- Holds two ultrasonic discs, in their rubber cups, up in the underside of a mist chamber. Staff change the discs by hand, without tools.
- Datum: a threaded M4 insert in the chamber's underside, midway between the two discs, mm.
- Cups: 25 across, flush with the underside, centred 22 to each side. Each has an 18 opening in its middle, where the disc's two wires come out.
- A thumb screw presses with about 20 N.
- The chamber stands on a 1.5 thick shelf with a window in it. The window's edges lie 36 beyond the screw lengthways and 14 to one side. On the other side a 16 pipe runs down from the chamber through the window, its centre 22 from the screw.
- Drips of disinfectant are likely.
- Two per robot, 200 a year.

A flat bar across both cups, with the screw in its middle, loads them equally. I laser-cut it from 4 mm polypropylene sheet, which disinfectant doesn't harm and which needs no finish.

It is 24 mm wide and 70 mm long. The ends reach 13 mm past each cup's centre, so nearly the whole rubber rim is pressed. Holes of 14 mm let the wires out and stay smaller than the cup's opening, so the rim is backed all round.

The bar lies inside the shelf's window with 1 mm at each end, and clears the pipe by 2 mm. It can't turn with the screw and drag the wires along.

Each cup takes 10 N at 22 mm, so the middle sees 220 N mm. With the 4.5 mm screw hole taken out, the section is 19.5 × 4²/6 = 52 mm³, and the stress 4 MPa.

The part in OpenSCAD (millimetres):

```openscad
/*
Disc clamp. Holds two seal cups in the chamber's floor by one thumb screw; the shelf's window keeps it from turning.

The origin is on the screw's axis, in the bar's lower face; the chamber's underside is at z = 4.
DISCS gives all four discs of the chamber, measured from the chamber's middle; the bar takes only their y.
*/

$fn = 96;
eps = 0.01;

SIDES = [-1, 1];
CLEAR = 4.5;
DISCS = [for (sx = SIDES, sy = SIDES) [sx * 22, sy * 22]];
DISC_CLAMP = [24, 70, 4];

module rounded_rectangle(x, y, r) {
    offset(r = r)
        square([x - 2 * r, y - 2 * r], center = true);
}

module clamp() {
    difference() {
        linear_extrude(DISC_CLAMP[2])
            rounded_rectangle(DISC_CLAMP[0], DISC_CLAMP[1], 4);

        translate([0, 0, -eps])
            cylinder(d = CLEAR, h = DISC_CLAMP[2] + 2 * eps);

        for (i = [0, 1])
            translate([0, DISCS[i][1], -eps])
                cylinder(r = 7, h = DISC_CLAMP[2] + 2 * eps);
    }
}

clamp();
```
